The lower frame plate of a spraying drone: it carries the tank and joins legs, arm brackets and pump. Datum: the craft's axis, nose toward −Y.

- Tank: a belly of 128.6 mm radius, with a 2 mm fillet at its top, hangs through; its shoulder rests on the plate.
- Posts above, M4: 156 mm out and 26.5 mm to each side of the directions 0°, 60° and so on.
- Legs below, M5: radii 142 and 158 mm, at ±41° and ±139°.
- Pump, M4: (±24, −170). Nose strap, M4: (±7.5, −164), front face at y = −178.
- Hose holders, M4: radius 149 at −28°, radius 151 at 90°.
- Leads: ways for 18 mm bushes at radius 148 behind each arm, three of them unused, and at (0, −147).
- The arm brackets' feet end at radius 170; their sockets reach further out, above the plate.
- Hard landing: each leg brings 600 N upward and 39 N m of radial bending, both taken at the plate's outer edge.
- Wet with spray; 600 a year.

The legs decide this plate. A leg's 39 N m, and its 600 N at 19 mm outside the middle of the plate's width, add up to a twist of 50 N m. The strip of plate between the leg's studs and the nearest post takes about three quarters of it. With 38 mm of width less a 4.5 mm hole, 5 mm of thickness gives about 150 MPa in shear, against roughly 160 MPa at yield for 6061-T6, which leaves little in hand. At 4 mm it would be about 230 MPa.

The opening has a radius of 131 mm, which clears the belly by 2.4 mm and its fillet by 0.4 mm, and leaves the rest as a seat for the tank's shoulder. The outside stops at 169 mm, just within the brackets. Only at the nose does a 64 mm wide tab run out to y = −178, to carry the pump and the strap.

Everything is in one plane, so a laser cuts the outline and all holes from sheet at one setting, and no punch or die is needed. Studs press into 5 mm and 4 mm holes; these ten are cut small and then reamed to size, +0.08 mm at most, which is finer than a laser surely holds in 5 mm aluminium. The lead holes that stay empty drain the space behind the brackets. Anodising protects it from the spray.

The model, in CadQuery:

```python
"""Tank ring. Carries the tank by its shoulder, and the legs."""

import math
import cadquery as cq

ARM_ANGLES = [-60, -120, 180, 120, 60, 0]  # directions of arms 1 to 6
HUB_R = 170
RING_T = 5
CLEAR = {3: 3.4, 4: 4.5, 5: 5.5}  # clearance holes
BELLY_R = 128
POST_X = 156
POST_Y = 26.5
LEG_ANGLES = [-41, 41, 139, -139]
LEG_STUDS = [142, 158]
STRAP_Y = 178
PUMP_W = 64
STRAP_SCREWS = [(-7.5, -164), (7.5, -164)]
PUMP_SCREWS = [(-24, -170), (24, -170)]
NOSE_WAY_Y = -147
Y_ANGLE = -28
Y_R = 149
CLIP_ANGLE = 90
CLIP_R = 151
RING_WAY_R = 148
SMALL_GROMMET = (18, 21)


def sin(degrees):
    return math.sin(math.radians(degrees))


def cos(degrees):
    return math.cos(math.radians(degrees))


def polar(r, degrees, across=0):
    return (r * cos(degrees) - across * sin(degrees), r * sin(degrees) + across * cos(degrees))


POSTS = [polar(POST_X, a, y) for a in ARM_ANGLES for y in (-POST_Y, POST_Y)]
RING_WAYS = [*[polar(RING_WAY_R, a) for a in ARM_ANGLES], (0, NOSE_WAY_Y)]  # those with no lead drain the space behind the arm brackets
LEG_STUD_PLACES = [polar(r, a) for a in LEG_ANGLES for r in LEG_STUDS]
HOSE_STUDS = [polar(Y_R, Y_ANGLE), polar(CLIP_R, CLIP_ANGLE)]

pump_pad = (
    cq.Workplane("XY")
    .center(0, -STRAP_Y + 20)
    .rect(PUMP_W, 40)
    .extrude(RING_T)
    .edges("|Z")
    .fillet(4)
)

ring = (
    cq.Workplane("XY")
    .circle(HUB_R - 1)
    .extrude(RING_T)
    .union(pump_pad)
    .cut(cq.Workplane("XY").circle(BELLY_R + 3).extrude(RING_T))
)

for places, d in ((POSTS + STRAP_SCREWS + PUMP_SCREWS, CLEAR[4]), (LEG_STUD_PLACES, 5), (HOSE_STUDS, 4), (RING_WAYS, SMALL_GROMMET[0])):
    ring = ring.cut(cq.Workplane("XY").pushPoints(places).circle(d / 2).extrude(RING_T))

result = ring
```
